A robot's gripper hangs on an open, box-shaped wrist bracket, and this part joins the two and closes the box. Take the rim's plane and the wrist's axis as datum, with x up and z forward. The box reaches from x -38 to 41 and z -58 to 50 mm, with 5 mm walls and 7 mm inside corners. Its upper and lower walls each have two holes for M4 screws, 6 mm below the rim at z -24 and 16. A connector inside starts 11.5 mm below the rim. The gripper's flat face lies 15 mm outside the rim; it is 52 mm wide, centred on x 9, with M4 threads in a 6 mm wall at x -3 and 21, z -34 and 26. A held load twists the joint with 19 N m about the wrist's axis. Rain and knocks; 300 a year.

The twist should pass through fitting faces, not through loose screws. The mount therefore plugs into the box: a rim of 68.9 x 97.9 mm enters the 69 x 98 mm opening by 11 mm, just short of the connector.

It is milled from a 6061-T6 block. A 3 mm plate on the same outline as the box lies on its edge and covers it. Bare metal faces let rain creep in between them, so sealant goes on the box's edge, on the gripper's face and under the heads of the side screws. The side screws find M4 threads in the plug's rim, which is 9 mm thick below one row and 13 mm below the other.

Outside, a 46 x 88 mm pad reaches the gripper's face at 15 mm. Its four screws go in from the hollow of the plug, so their heads are covered once it is fitted. They stand 32 mm from their common centre, and 19 N m loads each with 19 / (4 × 0.032) = 150 N.

The model, in CadQuery:

```python
"""Gripper mount."""

import cadquery as cq

CLEAR = {2: 2.4, 2.5: 2.9, 3: 3.4, 4: 4.5, 5: 5.5, 6: 6.6, 8: 9.0}
SIDES = (-1, 1)


def corners_of(a, b):
    return [(i * a, j * b) for i in SIDES for j in SIDES]


ROLL_RISE = 9
BRACKET_X, BRACKET_ZS, BRACKET_T, MOUNT_T, MOUNT_SCREW_ZS = (-38, 41), (-58, 50), 36, 15, (-24, 16)
BODY_X = 26
MOUNT_HOLES = [(x, z - 4) for x, z in corners_of(12, 30)]


def flank(y):
    """Workplane with (x, z); it extrudes toward -y."""
    return cq.Workplane("XZ", origin=(0, y, 0))


def oblong(y, u0, u1, v0, v1, r, amount):
    """Block with rounded corners that rises from the flank at y."""
    return (
        flank(y)
        .center((u0 + u1) / 2, (v0 + v1) / 2)
        .rect(u1 - u0, v1 - v0)
        .extrude(amount)
        .edges("|Y")
        .fillet(r)
    )


def bracket_block(y, inset, r, amount):
    return oblong(
        y, BRACKET_X[0] + inset, BRACKET_X[1] - inset, BRACKET_ZS[0] + inset, BRACKET_ZS[1] - inset, r, amount
    )


def make_gripper_mount():
    """Plugs the wrist bracket and carries the gripper. The bracket's rim lies at y = -36, and the gripper's side looks toward -y."""
    y0 = -BRACKET_T
    mount = (
        bracket_block(y0, 0, 8, 3)
        .union(oblong(y0, ROLL_RISE - BODY_X + 3, ROLL_RISE + BODY_X - 3, -48, 40, 6, MOUNT_T))
        .union(bracket_block(y0, 5.05, 7, -11))
        .cut(oblong(y0 + 11, -20, 27, -44, 36, 7, 11))
    )
    for x, depth in zip(BRACKET_X, (19, -19)):
        screws = (
            cq.Workplane("YZ", origin=(x, 0, 0))
            .pushPoints([(6 - BRACKET_T, z) for z in MOUNT_SCREW_ZS])
            .circle(4 / 2)
            .extrude(depth)
        )
        mount = mount.cut(screws)
    holes = (
        flank(y0)
        .pushPoints([(ROLL_RISE + x, z) for x, z in MOUNT_HOLES])
        .circle(CLEAR[4] / 2)
        .extrude(MOUNT_T)
    )
    return mount.cut(holes)


result = make_gripper_mount()
```
